The floor closes the bottom of a small clear spider enclosure and carries 5 N of damp substrate, bark and plants. Four walls of 3 mm clear acrylic stand on its top face as a square ring, 100 mm outside and 94 mm inside, centred on the floor and ending flush with its edges; this joint has to hold water. Four soft feet, 10 mm in diameter, sit underneath at the corners of an 88 mm square on the same centre. It is used indoors at 15 to 35 °C, always damp, and 300 are needed a year.

The walls are acrylic, so an acrylic floor can be fused to them with solvent cement, which gives a watertight joint without a gasket. I use the same 3 mm sheet as the walls.

Strength does not decide the thickness. Taken as a beam between the feet, the floor sees 5 x 88 / 8 = 55 N·mm on a section of 100 x 3² / 6 = 150 mm³, or 0.4 MPa.

The piece is a plain 100 mm square, flush with the walls' outer faces. It has no holes, so water stays in. Laser cutting leaves the square edges that a flush joint needs. It also leaves them stressed, and solvent cement that reaches them can craze them, so the cut floor is annealed for about two hours at 80 °C and cooled slowly before it is cemented.

The model, in CadQuery:

```python
"""Floor."""

import cadquery as cq

SHEET = 3
WIDTH = 100  # square footprint

floor = cq.Workplane("XY").rect(WIDTH, WIDTH).extrude(SHEET)

result = floor
```
